In an air-driven vacuum gate valve, a pair of these links turns a stem's push into a carriage's longer travel, 100,000 times, dry, at 1e-9 mbar and with bakes at 150 °C; 400 valves a year need 800. Measured from the anchor pin, the stem link's pin is at 18 mm, a stop pin at 32 mm and the knee pin at 41 mm with the play taken up in compression; all pins are 3.96 mm thick, their grip leaves 3.2 mm for each link beside the 4 mm pieces in the middle, and two screw heads stand 4.3 mm from the anchor pin's centre. If the carriage sticks at the start of its stroke, the piston's 1,580 N (2,290 mm² × 0.69 MPa) acts at the 18 mm pin, square to the pair, which is held at anchor and knee.

A stuck carriage decides the material. Each link then takes 790 N at the 18 mm pin, which bends it with 790 × 18 × 23 / 41 = 7,980 N·mm. The section through that hole has a modulus of 26 mm³, so bending alone gives about 300 MPa. Annealed 304 yields near 210 MPa, so I use 17-4PH.

The link is one flat outline, laser-cut from 3 mm sheet, with its four holes reamed to 4 mm. That thickness leaves 0.2 mm of side play in the 3.2 mm available.

It is 7.8 mm wide, with round ends centred on the end holes. The anchor end therefore stays 0.4 mm clear of the screw heads at every angle; a 9 mm link would strike them.

The end holes are 41.04 mm apart. Under compression each pin moves 0.02 mm inward in its hole, which leaves the 41 mm working length.

The model, in CadQuery:

```python
"""Upper link."""

import cadquery as cq

PLAY = 0.04
SIDE = 0.1
PIN_D = 4
UPPER_L = 41
DRIVE_AT = 18
LINK_W = 8
THIN = 3
STOP_AT = 9
BEAR = PLAY / 2                                           # the end holes lie this much further out, so that play doesn't shorten the working length
UPPER_HOLES = (-BEAR, DRIVE_AT, UPPER_L - STOP_AT, UPPER_L + BEAR)
holes = UPPER_HOLES
width = LINK_W - 2 * SIDE
thickness = THIN

result = (
    cq.Workplane("XY")
    .pushPoints([((holes[0] + holes[-1]) / 2, 0)])
    .slot2D(holes[-1] - holes[0] + width, width)
    .pushPoints([(x, 0) for x in holes])
    .circle(PIN_D / 2)
    .extrude(thickness / 2, both=True)
)
```
